The innermost shaft of a robot's forearm ends in this small bevel gear, which passes the drive on at right angles.

Measured along the axis from the apex, where the shafts cross:
- The mate is an equal straight bevel gear: module 2.5, 18 teeth, 9 mm face, 20°.
- Torque 18 N·m in steady work and 46 N·m at peak, at up to 1,765 rpm, in grease.
- Two taper roller bearings of 25 mm bore sit at 36 to 48 and 74 to 86 mm with a spacer between them. A 0.5 mm shim lies in front, and a washer behind must clamp the whole row.
- The 15 mm shaft comes from behind as far as 50 mm. Its key is 5 mm wide, stands 2 mm proud and lies at 52 to 84 mm.
- An M5 screw from the front, with a 22 mm washer, pulls the shaft home.
- From 29 mm on, everything runs inside a 42 mm bore.
- Yearly need: 300.

Gear and bearing journal are one piece, because the wall between the 15 mm shaft and the 25 mm bearings is too thin to join two. Only about 2.4 mm is left at the keyway's corners, which is the weak place.

The journal is ground to 25 mm and runs from a 32 mm shoulder at 35.5 mm. The gear ends at 85.5 mm, half a millimetre short of the rear bearing's face. The washer therefore clamps shim, bearings and spacer, and never the gear itself. The front face is flat and 28 mm across, enough for the screw's washer. The 15 mm bore goes right through, so that the screw reaches the shaft.

At the middle of the teeth 46 N·m makes 2,380 N. The root then sees 2,380 / (9 × 2.15 × 0.34), about 360 MPa at peak and 140 MPa in steady work. That calls for a case-hardened steel, 16MnCr5. The blank is turned, the teeth are milled gap by gap, and bore and journal are ground after hardening.

The model, in CadQuery:

```python
"""J6 drive gear."""

import math
import cadquery as cq

PRESS = 0.012  # off the seats of bearings, bushes and keys, and onto ground journals
KEYS = {15: (5, 3, 2.3)}  # shaft: width, depth in shaft, depth in hub (DIN 6885; the low form in tubes)
BACKLASH = 0.06  # of the module
PRESSURE = math.radians(20)

SHIM = 0.5
NOSE = 36
NOSE_END = 86
TIGHT = PRESS / 2

# A straight mitre gear with its apex at the origin. BACK: its profile from behind the teeth to the bore.
MODULE = 2.5
TEETH = 18
FACE = 9
SHAFT = 15
BACK = [(16, NOSE - SHIM), (12.5 + TIGHT, NOSE - SHIM), (12.5 + TIGHT, NOSE_END - 1.5), (12, NOSE_END - 0.5), (7.5, NOSE_END - 0.5)]


def half_tooth(module, teeth, radius):
    """Half the angle that an involute tooth takes up at this radius."""
    pitch = module * teeth / 2
    roll = math.acos(min(1, pitch * math.cos(PRESSURE) / radius))
    return (math.pi / 2 - BACKLASH) * module / 2 / pitch + math.tan(PRESSURE) - PRESSURE - math.tan(roll) + roll


def on_cone(height, inner=False):
    """(r, z) of a point so high over the pitch cone, at the outer or the inner end of the teeth."""
    pitch = MODULE * TEETH / 2
    shrink = 1 - inner * FACE / (pitch * math.sqrt(2))
    return (pitch + height / math.sqrt(2)) * shrink, (pitch - height / math.sqrt(2)) * shrink


def mitre_blank():
    front, heel = on_cone(-1.5 * MODULE, True), on_cone(-1.5 * MODULE)
    return [(BACK[-1][0], front[1]), front, on_cone(0.8 * MODULE, True), on_cone(0.8 * MODULE), heel, (BACK[0][0], heel[1]), *BACK]


def mitre_gap():
    """Corners of the gap between two teeth at their outer end; its flanks run straight to the apex."""
    virtual, side = TEETH * math.sqrt(2), []
    for height in (1.2, 0.6, 0, -0.6, -1.2):
        radius = MODULE * (virtual / 2 + height)
        angle = math.pi / virtual - half_tooth(MODULE, virtual, radius)
        r, z = on_cone(radius * math.cos(angle) - MODULE * virtual / 2)
        side.append(cq.Vector(r, radius * math.sin(angle), z))
    return side + [cq.Vector(p.x, -p.y, p.z) for p in side[::-1]]


part = cq.Workplane("XZ").polyline(mitre_blank()).close().revolve(360, (0, 0, 0), (0, 1, 0))

gap = cq.Workplane(obj=cq.Solid.makeLoft([cq.Wire.makePolygon([p * size for p in mitre_gap()], close=True) for size in (0.65, 1.1)], True))
for i in range(TEETH):
    part = part.cut(gap.rotate((0, 0, 0), (0, 0, 1), (i + 0.5) * 360 / TEETH))

width, _, depth = KEYS[SHAFT]
keyway = cq.Workplane("XY").box(SHAFT / 2 + depth, width, NOSE_END + 0.5, centered=(False, True, False))
result = part.cut(keyway)
```
